Inside the rubber seat of a 2-inch butterfly valve lies a stiff ring that keeps the rubber from shrinking or being dragged by the disc, in water at up to 13.8 bar and 80 °C. The seat sits in a body bore 76 mm across and is 46 mm long; its waterway is 54 mm across with two flats 48 mm apart and 6 mm corner blends, and the ring must leave 3.5 mm of rubber there at mid-length, about 3 mm round the 11.8 mm rubber holes for a stem square to the flats, and enough at each end that 2 mm of flange squeeze stays below 30 percent. A 10 mm screw from the body, 90° from the stem and with its tip 36.5 mm from the bore's centre, keeps the ring from turning; 3,000 rings are needed a year.

The ring has to stay stiff while rubber is cured on it, and must not rust. Phenolic does both, and hot pressing forms it in one shot.

The bore follows the waterway 3.5 mm further out: 61 mm across, with flats 55 mm apart. With an outside of 75.8 mm, 0.1 mm a side under the body's bore, the wall is 7.4 mm at the sides and 10.4 mm at the stem.

A width of 30 mm leaves 8 mm of rubber at each end, so 2 mm of squeeze is 25 percent.

The stem holes are 18 mm at the inner wall, which leaves 3.1 mm for the rubber lining. They widen outward by 1° a side, and the bore widens likewise from mid-length to both ends, so that the cores draw.

A dimple 10.5 mm across and 1.4 mm deep takes the screw's tip.

CAD program (FreeCAD, mm):

```python
"""Seat backing."""

import math

import FreeCAD as App
import Part
from FreeCAD import Vector

LEAST_DRAFT = 1
SEAT_D = 76
SEAT_SCREW_TIP = 36.5
BORE = 54
BORE_FLATS = 48
BORE_BLEND = 6
BACKING_D = SEAT_D - 0.2
RUBBER = 3.5  # over the backing
BACKING_W, BACKING_HOLE, BACKING_DIMPLE = 30, 17, 10.5


def waterway(grown=0, depth=0):
    """The bore with its two flats at the stem."""
    r = BORE / 2 + grown
    y = BORE_FLATS / 2 + grown
    blend = BORE_BLEND + grown
    # centre of the blend, and where it meets the round
    x = math.sqrt((r - blend)**2 - (y - blend)**2)
    angle = math.atan2(y - blend, x)
    end_x, end_y = r * math.cos(angle), r * math.sin(angle)
    # middle of the blend
    middle = (angle + math.pi / 2) / 2
    mid_x = x + blend * math.cos(middle)
    mid_y = y - blend + blend * math.sin(middle)

    def line(*points):
        return Part.LineSegment(*[Vector(u, depth, v) for u, v in points]).toShape()

    def arc(*points):
        return Part.Arc(*[Vector(u, depth, v) for u, v in points]).toShape()

    return Part.Wire([
        line((-x, -y), (x, -y)),
        arc((x, -y), (mid_x, -mid_y), (end_x, -end_y)),
        arc((end_x, -end_y), (r, 0), (end_x, end_y)),
        arc((end_x, end_y), (mid_x, mid_y), (x, y)),
        line((x, y), (-x, y)),
        arc((-x, y), (-mid_x, mid_y), (-end_x, end_y)),
        arc((-end_x, end_y), (-r, 0), (-end_x, -end_y)),
        arc((-end_x, -end_y), (-mid_x, -mid_y), (-x, -y)),
    ])


def make_backing():
    draft = math.tan(math.radians(LEAST_DRAFT))
    backing = Part.makeCylinder(
        BACKING_D / 2, BACKING_W, Vector(0, -BACKING_W / 2, 0), Vector(0, 1, 0)
    )
    # bore and hole both widen from the middle outwards
    for side in (1, -1):
        bore = Part.makeLoft(
            [
                waterway(RUBBER),
                waterway(RUBBER + BACKING_W / 2 * draft, side * BACKING_W / 2),
            ],
            True,
            True,
        )
        backing = backing.cut(bore)
    for side in (1, -1):
        hole = Part.makeCone(
            BACKING_HOLE / 2,
            BACKING_HOLE / 2 + SEAT_D * draft,
            SEAT_D,
            Vector(0, 0, 0),
            Vector(0, 0, side),
        )
        backing = backing.cut(hole)
    dimple = Part.makeCylinder(
        BACKING_DIMPLE / 2, RUBBER, Vector(SEAT_SCREW_TIP, 0, 0), Vector(1, 0, 0)
    )
    return backing.cut(dimple)


result = make_backing()
Part.show(result)
```
